- Job: the removable top cover of a drone's body, over its electronics. It comes off often for service.
- Datum: body centre in the arms' plane; x left, y aft, z up, mm.
- Hull rim at z=11, with half-widths 42 at y=-224, 105 at -110, 114 at -20, 98 from 85 to 146. A 5 mm foam strip in the seam is to be squeezed to 3.5.
- The hull carries the lower half-sleeves round the three arm tubes. At z=11 their half-width is 21.3 at the mouth, at radius 222 (aft) or 150, and grows inward to 27 at radius 146 (aft) or 31 at radius 120.
- M3 nuts in a plate whose top is z=23: x=±52, y=-100 and x=±28, y=94.
- Eight-sided arm tubes, 34 wide × 42 high, leave at 90°, 210° and 330° on z=0, each in a 3 mm foam ring at radius 218.5 (aft) or 146.5.
- Red lamp dome, 84 across, seated at y=-144, z=44.5, leaning 13° forward.
- Tallest part inside: a receiver 38 across at y=-72, top z=42.
- Rain and sun. 400 a year.

The cover has to shed rain at a seam that is opened often, so its skirt laps 3 mm over the hull's outside with about 1 mm of play. That guides it on and keeps running water off the foam; the screws, with 0.4 mm of play a side in their 3.8 mm bores, centre it. A ledge inside the skirt backs the strip.

It is moulded in PA6-GF30 with a 1.8 mm wall. The crown draws in from the hull's outline to an ellipse and peaks at z=56, which clears the receiver.

Each screw sits in a well and clamps a column of 7.6 mm that stands on the plate at z=23. The screw therefore presses solid plastic on metal and cannot pull the thin crown down. The seats lie at z=44 in front and z=31 behind, so the screws are 25 and 12 mm long.

The dome drops into a flared seat, with a 68 mm opening below for the light. Half-sleeves follow the arm tubes, with a land in each mouth that squeezes the foam ring.

The model, in CadQuery:

```python
"""Canopy."""

import math
import cadquery as cq

STEM_ANGLES = (330, 90, 210)
NODE_R = 286  # radius at which each arm divides in two, well outside the canopy
GLUE = 0.1
M3_LOOSE = 3.8
CLINCH = {3: (4.2, 6.3, 1.5), 4: (5.4, 7.9, 2)}  # thread: shank, body, height
SEALING_WASHER = (3.2, 7, 0.5)
WALL, DRAFT = 1.8, 1
SEAL_T = 3
SEAL_GAP = 2
SEAM = 11  # hull's rim
SEAM_GAP = 3.5
RIM = SEAM + SEAM_GAP  # the canopy's
SKIRT_PLAY, SKIRT_T, SKIRT_LAP, SKIRT_LEDGE = 1, 1.5, 3, 4.5  # the canopy's skirt laps over the hull, guides the canopy on and sheds the rain
NOSE, STERN = -224, 146
HULL_RIM = ((42, NOSE, 14), (105, -110, 40), (114, -20, 0), (98, 85, 0), (98, STERN, 5))  # the left half's corners (x, y, radius) from nose to stern
CROWN = (  # height, nose, stern, half width, per cent of the way from the rim's shape to an ellipse
    (RIM, NOSE, STERN, 114, 0), (17, -222, 144, 113, 22), (23, -217, 139, 111, 66), (30, -207, 126, 105, 95),
    (36, -194, 102, 96, 100), (42, -177, 68, 82, 100), (47, -160, 32, 66, 100), (51, -142, -2, 49, 100),
    (54, -122, -32, 32, 100), (55.6, -102, -56, 16, 100), (56.1, -86, -73, 5, 100))
MOUTH = (21.3, 24.9, -24.9)
SHOULDER = ((55, 52, 40, -30), (120, 31, 31, -27), (150, *MOUTH))  # radius, half width, top, bottom
TAIL = ((60, 36, 33, -26), (STERN, 27, 29, -25), (222, *MOUTH))
LAND_DRAFT, LAND_RAMP = 0.25, 4  # a land in each sleeve's mouth follows the stem's eight faces and squeezes its ring by 26 to 33%
STEM_SEAL_RS = [(TAIL if angle == 90 else SHOULDER)[-1][0] - SEAL_T - 0.5 for angle in STEM_ANGLES]
DOME_AT = (0, -144, 44.5)
DOME_TILT = 13
DOME_D = 84
DOME_HOLE = 68
SEAT_FLARE = 25
CANOPY_SCREWS = ((52, -100, 25), (-52, -100, 25), (28, 94, 12), (-28, 94, 12))  # x, y, length
COLUMN_D, WELL_D, WELL_H = 7.6, 7.6, 10  # each screw lies sunk in a well and clamps a column to the top plate
STEM = (34, 42, 9)
DECK_T = 2
TOP_UNDER = STEM[1] / 2
TOP_Z = TOP_UNDER + DECK_T
NODE_BACK = 13
FLANGE_L = 9
JOINT_R = NODE_R - NODE_BACK - FLANGE_L
SLOPE = math.tan(math.radians(DRAFT))


def level(z):
    return cq.Location((0, 0, z))


def both(half):
    """The corners of a symmetric outline from those at +x."""
    return [*half, *((-x, *rest) for x, *rest in half[::-1])]


def border(corners, inset=0.0):
    """The edges through corners (x, y) or (x, y, radius), given anticlockwise, moved in by inset."""
    points, turns, edges = [cq.Vector(c[0], c[1], 0) for c in corners], [], []
    for k, point in enumerate(points):
        into, out = (point - points[k - 1]).normalized(), (points[(k + 1) % len(points)] - point).normalized()
        turn = math.atan2(into.cross(out).z, into.dot(out))
        corner = point + (cq.Vector(-into.y, into.x, 0) - into * math.tan(turn / 2)) * inset
        radius = corners[k][2] - inset * math.copysign(1, turn) if any(corners[k][2:]) else 0
        reach = radius * math.tan(abs(turn) / 2)
        turns.append((corner - into * reach, into, corner + out * reach))
    for k, (start, way, end) in enumerate(turns):
        edges.append(cq.Edge.makeLine(turns[k - 1][2], start))
        if (end - start).Length > 1e-6:
            edges.append(cq.Edge.makeTangentArc(start, way, end))
    return edges


def face(edges):
    return cq.Face.makeFromWires(cq.Wire.assembleEdges(edges))


def outline(corners, inset, place):
    """A face within such edges, put in its place."""
    return face(border(corners, inset)).moved(place)


def loft(sections, ruled=False):
    """A solid through faces."""
    return cq.Workplane(obj=cq.Solid.makeLoft([section.outerWire() for section in sections], ruled).clean())


def turned(profile):
    """A solid of revolution about z from corners (diameter, z)."""
    return cq.Workplane("XZ").polyline([(d / 2, z) for d, z in profile]).close().revolve(360, (0, 0), (0, 1))


def fairing(angle, upper, inset):
    """The half of the sleeve round a stem that belongs to the canopy (upper) or to the hull; it runs 3 past the seam."""
    rows, sections = TAIL if angle == 90 else SHOULDER, []
    for radius, half, top, bottom in rows:
        swell, last = top - rows[-1][2], radius == rows[-1][0]
        if upper:
            corners = [(half + 3, RIM - 3), (half - (top - RIM) + 0.35 * swell, top, 4 + 1.3 * swell)]
        else:
            corners = [(half - 11.5 - 0.3 * swell, bottom, 4 + swell / 2), (half - 0.4, bottom + 11.4, 4 + swell / 2), (half, SEAM + 3)]
        lean = SLOPE * last * (1 if upper else -1)
        plane = cq.Plane((radius + lean * SEAM + last * inset / 10, 0, 0), (0, 1, 0), (1, 0, lean))
        sections.append(outline(both(corners), inset, cq.Location((0, 0, 0), (0, 0, 1), angle) * cq.Location(plane)))
    return loft(sections)


def mouth_lands():
    """A ring for each sleeve's mouth, which is kept out of the room in the canopy. Its sides have draft, and it runs out inward in a ramp."""
    low, top = STEM[0] / 2 + SEAL_GAP, STEM[1] / 2 + SEAL_GAP
    high, facet = low + LAND_DRAFT, (STEM[0] + STEM[1]) / 2 - STEM[2] + SEAL_GAP * math.sqrt(2)
    land = both([(facet - top, -top), (low, low - facet), (high, facet - high), (facet - top, top)])
    rings = cq.Workplane()
    for angle, radius in zip(STEM_ANGLES, STEM_SEAL_RS):
        back, seat, front = [cq.Location(cq.Plane((radius + d, 0, 0), (0, 1, 0), (1, 0, 0))) for d in (-LAND_RAMP, 0, 2 * LAND_RAMP)]
        block = cq.Solid.extrudeLinear(outline(land, -2 * LAND_RAMP, back), cq.Vector(3 * LAND_RAMP, 0, 0))
        opening = loft([outline(land, -1.5 * LAND_RAMP, back), outline(land, 0, seat), outline(land, 0, front)], ruled=True)
        rings = rings.union(cq.Workplane(obj=block).cut(opening).rotate((0, 0, 0), (0, 0, 1), angle))
    return rings


def crown(inset, even=64):
    """The canopy's dome: the hull's rim, drawn in level by level to an ellipse."""
    rim = border(both([(x, y, radius or 150) for x, y, radius in HULL_RIM]))
    lengths = [edge.Length() for edge in rim]
    starts, length = [sum(lengths[:k]) for k in range(len(rim))], sum(lengths)
    first, rings, sections = lengths[0] / 2, [], []  # the middle of the nose

    def rim_point(step):
        way = (first + step * length) % length
        k = max(i for i, start in enumerate(starts) if start <= way)
        return rim[k].positionAt((way - starts[k]) / lengths[k])

    corners = (9, 11)  # the arcs at the stern
    tight = [(starts[c] - first + (k + 0.5) * lengths[c]) / length % 1 for c in corners for k in (-2, -1, -0.5, 0, 0.5, 1, 2)]
    steps = sorted(tight + [k / even for k in range(even) if min(abs(k / even - step) for step in tight) > 0.4 / even])  # close at the corners
    points, count = [rim_point(step) for step in steps], len(steps)
    rays = [cq.Vector(p.x / CROWN[0][3], (2 * p.y - NOSE - STERN) / (STERN - NOSE), 0) for p in points]
    for z, nose, stern, half, rounding in CROWN:  # the corners fall in early, the flats fill out late
        shape = [ray + (ray.normalized() - ray) * (rounding / 100) ** (1 if ray.Length > 1 else 3) for ray in rays]
        rings.append([cq.Vector(p.x * half, (nose + stern + p.y * (stern - nose)) / 2, z) for p in shape])
    for k, ring in enumerate(rings):
        inward = [cq.Vector(0, 0, 1).cross(ring[(i + 1) % count] - ring[i - 1]).normalized() for i in range(count)]
        rises = [above - below for above, below in zip(rings[min(k + 1, len(rings) - 1)], rings[max(k - 1, 0)])]
        slopes = [math.atan2(rise.z, rise.dot(way)) for rise, way in zip(rises, inward)]
        drop = inset * math.cos(sum(slopes) / count) if k else 0
        ring = [p - cq.Vector(0, 0, drop) + way * ((inset - drop * math.cos(slope)) / math.sin(slope))
                for p, way, slope in zip(ring, inward, slopes)]
        sections.append(face([cq.Edge.makeSpline(ring, periodic=True, parameters=[*steps, 1])]))
    return loft(sections)


DOME_SEAT = cq.Location(DOME_AT, (1, 0, 0), DOME_TILT)


def canopy_body(inset):
    """The canopy's skin, filled; with an inset, the room inside it."""
    flare, seat_d = math.tan(math.radians(SEAT_FLARE)), DOME_D + 4 * GLUE + 1.3 * inset
    body = crown(inset)
    for angle in STEM_ANGLES:
        body = body.union(fairing(angle, True, inset))
    halves = body.val().split(cq.Face.makePlane(600, 600, (0, 0, RIM), (0, 0, 1)))
    body = cq.Workplane(obj=halves).solids(">Z").clean()
    return body.cut(cq.Workplane(obj=cq.Solid.makeCone(seat_d / 2, seat_d / 2 + 20 * flare, 20).moved(DOME_SEAT * level(-inset))))


CANOPY_SEATS = [(x, y, TOP_UNDER - CLINCH[3][2] + length - SEALING_WASHER[2]) for x, y, length in CANOPY_SCREWS]


def rim_corners():
    """The corners of the hull's rim, those of its sleeves among them."""
    hull = cq.Workplane(obj=cq.Solid.extrudeLinear(outline(both(HULL_RIM), 0, level(SEAM - 5)), cq.Vector(0, 0, 10)))
    for angle in STEM_ANGLES:
        hull = hull.union(fairing(angle, False, 0))
    hull = hull.intersect(cq.Workplane("XY", origin=(0, 0, SEAM - 100)).box(600, 600, 100, centered=(True, True, False)))
    rim = hull.faces(">Z")
    round_ends = {v.toTuple() for arc in rim.edges("%CIRCLE").vals() for v in arc.Vertices()}
    sharp = [(*v.toTuple()[:2], 0) for v in rim.vertices().vals() if v.toTuple() not in round_ends]
    return sorted(sharp + [corner for corner in both(HULL_RIM) if corner[2]], key=lambda corner: math.atan2(corner[1], corner[0]))


RIM_CORNERS = rim_corners()


def rim_plan(out, z=0):
    """The hull's rim from above, filled, with its edge moved outward."""
    return outline(RIM_CORNERS, -out, level(z))


def rim_block(out, low, high):
    """What lies within that line from low to high; it draws in upward, for draft."""
    return loft([rim_plan(out, low), rim_plan(out - (high - low) * SLOPE, high)], ruled=True)


def canopy_skirt(core):
    """The skirt, and the ledge inside it that backs the seal."""
    foot, ledge = SEAM - SKIRT_LAP, SKIRT_PLAY - SKIRT_LEDGE
    stems = (
        cq.Workplane("XY", origin=(0, 0, RIM))
        .polarArray(JOINT_R / 2, STEM_ANGLES[0], 360, 3)
        .box(JOINT_R, STEM[0] + 2 * SEAL_GAP, STEM[1], combine=False)
    )
    return (
        rim_block(SKIRT_PLAY + SKIRT_T + 0.1, foot, RIM + SKIRT_T)
        .union(rim_block(-WALL / 2, RIM + SKIRT_T, RIM + 14).intersect(core))
        .cut(rim_block(SKIRT_PLAY + 0.15, foot, RIM))
        .cut(rim_block(ledge, RIM, RIM + 14))
        .cut(stems)
    )


def make_canopy():
    well, cup = WELL_D + 2 * WELL_H * SLOPE, WELL_D + 2 * WALL
    core = canopy_body(WALL / 2)  # reaches to the middle of the skin
    canopy = canopy_body(0).cut(canopy_body(WALL).cut(mouth_lands())).union(canopy_skirt(core))
    for x, y, seat in CANOPY_SEATS:
        draft, top = (seat - TOP_Z) * SLOPE * 1.2, seat + WELL_H
        column = turned([(0, TOP_Z), (COLUMN_D, TOP_Z), (COLUMN_D + draft, seat - WALL), (cup, seat - WALL), (well + 2 * WALL, top), (0, top)])
        bore = turned([(0, TOP_Z), (M3_LOOSE + draft, TOP_Z), (M3_LOOSE, seat), (WELL_D, seat), (well, top), (0, top)])
        canopy = canopy.union(column.translate((x, y, 0)).intersect(core)).cut(bore.translate((x, y, 0)))
    hole = cq.Solid.makeCone(DOME_HOLE / 2 - 0.5, DOME_HOLE / 2 + 0.5, 40).moved(cq.Location(DOME_AT) * level(-20))
    return canopy.cut(cq.Workplane(obj=hole))


result = make_canopy()
```
